Nitrogen enters a wafer pod through two inlets, each with a rubber umbrella valve that stops back-flow. You are designing the seat for that valve; 40,000 a year.

It sits in a rubber sleeve with a 14.6 mm bore, 14 mm deep, on a floor with an 11 mm opening. A filter tube, 15 mm outside, stands on top of the seat and needs at least 5 mm of the sleeve's grip.

The bought valve wants a smooth plate 1.5 mm thick with a 2.6 mm hole. Its stem reaches 2.5 mm below the plate. Its flap is 11 mm across, stands 0.8 mm above the plate, and should be free to lift 2 mm. Each inlet passes 12.5 l/min, and the plate may cost at most 1 mbar. Assemblers handle the seat in gloves, so it should be hard to fit wrongly.

A part that is the same both ways up can take its valve from either side, so the seat is a short ring with its web at mid height. Once the valve is in, its flap must face the filter tube. It is 8 mm high: 3.25 mm below the web houses the stem, and the same above lets the flap lift 2.4 mm. That leaves 6 mm of sleeve for the filter tube.

The ring is 15 mm across, so the 14.6 mm rubber bore grips it. The inside, about 12.3 mm at the web, clears the flap by 0.6 mm all round.

Six 2.4 mm holes on a 3.4 mm radius end 4.6 mm from the centre, which leaves 0.9 mm of land under the flap's rim. Their 27 mm² pass 208 cm³/s at 7.7 m/s, and 0.5 × 1.2 × 7.7² = 36 Pa, or 0.36 mbar. Losses at the holes' edges may double that.

Dissipative polypropylene moulds cleanly at this size. Tool halves meet at the web, and the gate is on the rim there, away from the sealing face.

The model, in CadQuery:

```python
"""Valve seat."""

import math
import cadquery as cq

DRAFT = 1
SEAT_D = 15
SEAT_H = 8
SEAT_WEB = 1.5
STEM_D = 2.6
VENT_R = 3.4
VENTS = 6
VENT_D = 2.4


def narrowed(d, high, draft=DRAFT):
    """Radius of a drafted round, d across at its start, after a height of high."""
    return d / 2 - high * math.tan(math.radians(draft))


def make_valve_seat():
    top = SEAT_H / 2
    web = SEAT_WEB / 2
    pocket_d = SEAT_D - 2.6
    # The same both ways up
    return (
        cq.Workplane("XZ")
        .polyline([
            (0, 0),
            (SEAT_D / 2, 0),
            (narrowed(SEAT_D, top, draft=0.6), top),
            (pocket_d / 2, top),
            (narrowed(pocket_d, top - web), web),
            (0, web),
        ])
        .close()
        .revolve(360, (0, 0), (0, 1))
        .mirror("XY", union=True)
        .faces(">Z")
        .workplane(origin=(0, 0, 0))
        .hole(STEM_D)
        .polarArray(VENT_R, 0, 360, VENTS)
        .hole(VENT_D)
    )


result = make_valve_seat()
```
